An upright wall must carry the wire spool of a welding feeder on a cart that rolls over thresholds. It stands lengthwise on a base plate. Measure x from the frame's front uprights and z from the shelf.

- Base plate: top at z 40, from x 32 to 481.
- Front hood: its underside rises rearward at 24°, through (40, 262) and (196, 332).
- Spool spindle: 52 mm flange centred at (430, 252), three M6 screws on a 36 mm circle. Spool and hub weigh 16.5 kg, centred 80 mm out from the wall.
- A control cable in a 24 mm grommet crosses at (102, 252).
- A 6 mm gas hose crosses low, near x 370, z 68.
- The welding cable needs a tie point at the rear end, near z 98.
- From there the welding cable, 95 mm², runs forward along the wall and round its front edge, near z 147, to the torch socket. Two 8 mm coolant hoses pass round the same edge, near z 70 and 173. In front of them stands the hood's front sheet, its inside at x -8.

Annual quantity: 100.

The spool pulls sideways: 16.5 kg x 9.81 x 0.08 m is 13 N m, bending the wall over its foot. I make it a flat 5 mm S235 plate, laser-cut and welded to base and hood. Under the spool a leg 99 mm wide remains, 91 at the tie hole. If that leg carries everything, the stress is 13 000 / (91 x 25 / 6) = 34 MPa. A 3 mm plate would also hold, but would bend 4.6 times as far and let the spool nod on thresholds.

The front edge rises to meet the hood along its slope, which braces the wall high up. Behind that the top drops to z 284, 6 mm above the spindle's flange.

A notch from x 243 to 378, up to z 88, lets the gas hose through; above it is a window of 135 x 66 mm. Two 8 mm holes at x 463, z 76 and 120, take the strap for the welding cable.

The front edge stops at x 40, 48 mm behind the hood's front sheet. A bare edge on a shaking cart can chafe through the welding cable's insulation and put welding voltage on the frame. So I have a PVC edge trim for 5 mm plate pushed on it, 150 mm long, from z 50 to 200, after painting and before the cable is laid. It covers the edge where the cable and both coolant hoses pass. Its back takes about 3 mm, which leaves them 45 mm.

The model, in FreeCAD:

```python
"""Feeder wall. Carries the spool. Lies flat, with x along the feeder and y up."""

import math
import FreeCAD as App
import Part
from FreeCAD import Vector

FEEDER_L = 481
FEEDER_FLOOR = 40
HOOP_D = 16
HOOP_KNEE = 236
HOOP_SLOPE = 24
HOOD_RUN = 222
WALL_T = 5
SPOOL_X = 430
SPOOL_Z = 252


def ring(pcd, count, start=0):
    """Places on a bolt circle."""
    angles = [math.radians(start + 360 * k / count) for k in range(count)]
    return [Vector(pcd / 2 * math.cos(a), pcd / 2 * math.sin(a), 0) for a in angles]


SLOPE = App.Placement(Vector(0, 0, HOOP_KNEE), App.Rotation(Vector(0, 1, 0), -HOOP_SLOPE))


def drill(x, y, d):
    return Part.makeCylinder(d / 2, WALL_T + 2, Vector(x, y, -1))


def outline_face(corners):
    """A face through (x, y) or (x, y, radius) corners."""
    points = [Vector(p[0], p[1], 0) for p in corners]
    count = len(points)
    bends = []
    for i, corner in enumerate(corners):
        p = points[i]
        if len(corner) == 2:
            bends.append([p])
            continue
        r = corner[2]
        u = (points[i - 1] - p).normalize()
        v = (points[(i + 1) % count] - p).normalize()
        half = u.getAngle(v) / 2
        run = r / math.tan(half)
        middle = p + (u + v).normalize() * (r / math.sin(half) - r)
        bends.append([p + u * run, middle, p + v * run])

    edges = []
    for i, bend in enumerate(bends):
        if len(bend) == 3:
            edges.append(Part.Arc(*bend).toShape())
        edges.append(Part.LineSegment(bend[-1], bends[(i + 1) % count][0]).toShape())
    return Part.Face(Part.Wire(edges))


def prism(corners, start, end):
    face = outline_face(corners)
    face.translate(Vector(0, 0, start))
    return face.extrude(Vector(0, 0, end - start))


def oblong(x0, x1, y0, y1, r):
    return [(x, y, r) for x, y in ((x0, y0), (x1, y0), (x1, y1), (x0, y1))]


CONTROL_LEAD = (100, 36, -35)
WALL_HOLE = 24

# After painting, the front edge gets a push-on trim from y 50 to 200, where the welding cable bends round it
top = SPOOL_Z + 32
slope_points = [SLOPE.multVec(Vector(x, 0, HOOP_D / 2)) for x in (HOOD_RUN - 4, 47)]
wall = prism([(40, FEEDER_FLOOR), (243, FEEDER_FLOOR), (243, 88, 5), (378, 88, 5), (378, FEEDER_FLOOR),
              (FEEDER_L - 4, FEEDER_FLOOR), (FEEDER_L - 4, top, 25), (215, top, 4),
              *[(p.x, p.z) for p in slope_points]], 0, WALL_T)
window = prism(oblong(243, 378, 126, 192, 5), -1, WALL_T + 1)

lead = SLOPE.multVec(Vector(*CONTROL_LEAD) + Vector(0, 0, HOOP_D / 2))
holes = [drill(SPOOL_X + at.x, SPOOL_Z + at.y, 6.6) for at in ring(36, 3, 30)]
holes += [drill(FEEDER_L - 18, z, 8) for z in (76, 120)]
holes.append(drill(lead.x, lead.z, WALL_HOLE))

result = wall.cut([window] + holes)
Part.show(result)
```
